Upper plate of a spring-driven movement, 120 a year. It carries the upper bearings, and levers work on top of it. Positions in mm from the case's middle (x right, y back):

- M2 pillar ends: (-12, -18), (-4, 18.8), (39, 17), (39.2, -18.4).
- Journals: brass barrel 5.96 mm at (9, 3), bearing 12 N; steel arbors 1.16 mm at (24.37, -9.01) and 1.96 mm at (34.71, -10.83).
- M1.4 lever screws: (-9.3, 1), (28, 1), (20.5, 23).
- Bridge: M1.4 at (-1, -18.6), (11.2, -18.6); 1 mm dowels at (-3.8, -19), (8, -17.5).
- Shaft block: M1.4 at (31.6, 5.7), (31.6, 8.75); 1 mm dowels at (27.6, 9), (36.5, 5.4).
- Pressed posts: 2 mm at (-7, 13.6); 1.2 mm at (17.07, -13.76), (38.44, 24.34).
- A 2 mm thick bracket is soldered into the left edge, y -8.05 to -6.05.
- A 0.8 mm rocking lever passes through near the left edge at y -11.5.
- An air chest fills x below -12.5, y above 16.5.
- At the plate's height, bellows stand at x below -15.5, and a fan spins at x above 41.9.

Everything here depends on where the holes lie, so this is a flat plate: brass sheet, laser-cut to outline, with all holes drilled, reamed or tapped in one jig. Brass also serves as the bearing metal for the two steel arbors. The barrel's journal is brass too, and brass on brass scuffs when it runs dry, so that bearing must be greased at assembly and at every service.

At 1.5 mm thick the barrel's bearing carries 12 N / (6 x 1.5 mm) = 1.3 MPa, and an M1.4 thread gets five turns. The pillar holes are drilled to 2.05 mm, so the plate drops over all four ends at once.

The outline follows the neighbours. The left edge stays 0.9 mm off the bellows, and the right edge 0.8 mm off the fan. The left rear corner is cut away beside the air chest. Two slots open to the left edge: one 1.6 mm wide for the rocking lever, the other a close fit for the soldered bracket. At the right rear a tongue reaches to y = 26, because one lever screw and one spring post lie beyond the plate's main edge at y = 22.

The part in build123d (millimetres):

```python
"""Top plate."""

import math
from build123d import *
from build123d import SkipClean

BED_Z, BED_T, PLATE_Z, PLATE_T = 17.5, 2, 33.5, 1.5
BED_TOP, PLATE_TOP = BED_Z + BED_T, PLATE_Z + PLATE_T
BED_FRONT = -20.5
BED_BACK = 27.5
PLATE_X = (-14.6, 41.1)
PLATE_BACK = 22
PILLARS = [(-12, -18), (-4, 18.8), (39, 17), (39.2, -18.4)]
BARREL = (9, 3)
MODULE = 0.3
BARREL_TEETH = 120
WHEEL_TEETH = 60
LEAVES = 10
FIRST_BEARING = -38
CRANK_BEARING = -10
PIVOT_D = 1.2
RATCHET_T = 1
CLICK = (0.8, 11.3)
STEADY_D = 1
END_PLAY = 0.05
UNDERSIZE = 0.01
CAM_T = 1.5
VALVE_Z = 21.2
STOP_Z = 36.3
LID_Z = 37.8
TURN_PIVOT = (-9.3, 1)
STOP_PIVOT = (28, 1)
CLOSER_PIVOT = (20.5, 23)
APEX = (-16.75, 57.5)
BOARD_FROM = 41
CHEST_X = (-38, -12.5)
WHISTLE_Z = 29
POST_Y = -11.5
GRILLE_POSTS = [(-7, 13.6), (13.6, -10)]
DOWN = (0, 0, -1)
THREAD_PITCH = {0.6: 0.15, 1.2: 0.25, 1.4: 0.3, 1.6: 0.35, 2: 0.4}


def polar(r, angle, about=(0, 0)):
    return about[0] + r * math.cos(math.radians(angle)), about[1] + r * math.sin(math.radians(angle))


def more(p, q):
    return p[0] + q[0], p[1] + q[1]


def outline(points):
    """A face through the points; a third figure is the radius of the arc that leads to a point (positive: clockwise)."""
    with BuildLine() as rim:
        for a, b in zip(points, [*points[1:], points[0]]):
            RadiusArc(a[:2], b[:2], b[2]) if len(b) > 2 else Line(a[:2], b[:2])
    face = Face(rim.wire())
    return face if face.normal_at().Z > 0 else -face


def hole(at, d, depth, how="drill", way=DOWN, sink=0.0, blind=False):
    """A hole: drilled, reamed, reamed to press a dowel in, or tapped (d is then the thread's size), with a countersink of that diameter."""
    d, how = (round(d - UNDERSIZE, 2), "ream") if how == "press" else (d, how)
    return {"at": tuple(at), "d": d, "depth": depth, "how": how, "way": tuple(way), "sink": sink, "blind": blind}


def through(t, d, how, *places, sink=0.0, way=DOWN):
    """Holes through a flat piece of thickness t."""
    return [hole((x, y, t if way == DOWN else 0), d, t, how, way, sink) for x, y in places]


def pierce(holes):
    """Cuts the holes; a blind one ends in its drill's point, and a blind thread has two pitches of core hole below it."""
    tools = []
    for h in holes:
        r, deep, lead = h["d"] / 2, h["depth"], 0.3
        rim = [(h["sink"] / 2, -lead), (h["sink"] / 2, 0), (r, h["sink"] / 2 - r)] if h["sink"] else [(r, -lead)]
        foot = [(r, deep), (0, deep + 0.6 * r * h["blind"])]
        if h["blind"] and h["how"] == "tap":
            core, floor = r - THREAD_PITCH[h["d"]] / 2, deep + 2 * THREAD_PITCH[h["d"]]
            foot = [(r, deep), (core, deep), (core, floor), (0, floor + 0.6 * core)]
        drill = Solid.revolve(Plane.XZ * outline([(0, -lead), *rim, *foot]), 360, Axis.Z)
        tools.append(Plane(h["at"], z_dir=h["way"]) * drill)
    if tools:
        with SkipClean():
            add(tools, mode=Mode.SUBTRACT)


PULL_SPRING, PISTON_SPRING = (1.6, 0.18, 30, 7.9, 11), (1.6, 0.18, 50, 11.5, 17)
CLOSER_SPRING = (2.6, 0.35, 14, 8.7, 14.1)


def oblong(x, y):
    return outline([(x[0], y[0]), (x[1], y[0]), (x[1], y[1]), (x[0], y[1])])


FIRST = polar(MODULE * (BARREL_TEETH + LEAVES) / 2, FIRST_BEARING, BARREL)
CRANK = polar(MODULE * (WHEEL_TEETH + LEAVES) / 2, CRANK_BEARING, FIRST)
RATCHET_Z = BED_Z - END_PLAY - RATCHET_T
LEVER_LOOP = 2.4
CLICK_LOOP = 1.2
PULLS = {"valve lever": ((-7, -7.5), VALVE_Z + CAM_T / 2, -90, BED_TOP + LEVER_LOOP, PULL_SPRING), "click": (more(CLICK, (0, 3.5)), RATCHET_Z + RATCHET_T / 2, 180, BED_Z - CLICK_LOOP, PULL_SPRING),
         "stop lever": ((27.4, -10), STOP_Z + CAM_T / 2, 200, PLATE_TOP + LEVER_LOOP, PULL_SPRING), "piston": ((32, 21.5), WHISTLE_Z, 180, WHISTLE_Z, PISTON_SPRING),
         "lid closer": ((28.5, 14.4), LID_Z + CAM_T / 2, 45, PLATE_TOP + LEVER_LOOP, CLOSER_SPRING)}
ANCHORS = {name: polar(math.sqrt(coiled[4] ** 2 - (neck - z) ** 2), way, at) for name, (at, z, way, neck, coiled) in PULLS.items()}
BRIDGE_SCREWS = [(-1, -18.6), (11.2, -18.6)]
BLOCK_SCREWS = [(31.6, 5.7), (31.6, 8.75)]
BRIDGE_PINS = [(-3.8, -19), (8, -17.5)]
BLOCK_PINS = [(27.6, 9), (36.5, 5.4)]
COCK_X, COCK_Y, COCK_T = (-14.3, -11.5), POST_Y + 3.45, 2
PLATE_HOLES = (through(PLATE_T, 2.05, "drill", *PILLARS) + through(PLATE_T, 6, "ream", BARREL) + through(PLATE_T, PIVOT_D, "ream", FIRST, ANCHORS["stop lever"], ANCHORS["lid closer"]) + through(PLATE_T, 2, "ream", CRANK, GRILLE_POSTS[0])
               + through(PLATE_T, 1.4, "tap", *BRIDGE_SCREWS, *BLOCK_SCREWS, TURN_PIVOT, STOP_PIVOT, CLOSER_PIVOT) + through(PLATE_T, STEADY_D, "press", *BRIDGE_PINS, *BLOCK_PINS))

with BuildPart() as plate:
    with BuildSketch():
        with Locations((sum(PLATE_X) / 2, (BED_FRONT + PLATE_BACK) / 2)):
            RectangleRounded(PLATE_X[1] - PLATE_X[0], PLATE_BACK - BED_FRONT, 1.5)
        with Locations((PLATE_X[1], PLATE_BACK)):  # the tongue under the rear lever screw and spring post
            RectangleRounded(PLATE_X[1] - CLOSER_PIVOT[0] + 3, 8, 1.5, align=(Align.MAX, Align.CENTER))
        add(oblong((PLATE_X[0] - 1, -8.9), (POST_Y - 0.8, POST_Y + 0.8)), mode=Mode.SUBTRACT)  # the rocking lever's way
        add(oblong((PLATE_X[0] - 1, CHEST_X[1] + 0.5), (APEX[1] - BOARD_FROM - 0.5, BED_BACK)), mode=Mode.SUBTRACT)  # beside the air chest
        add(oblong((PLATE_X[0] - 1, COCK_X[1] - 0.8), (COCK_Y - 0.03, COCK_Y + COCK_T + 0.03)), mode=Mode.SUBTRACT)  # for the soldered bracket
    extrude(amount=PLATE_T)
    pierce(PLATE_HOLES)

result = plate.part
```
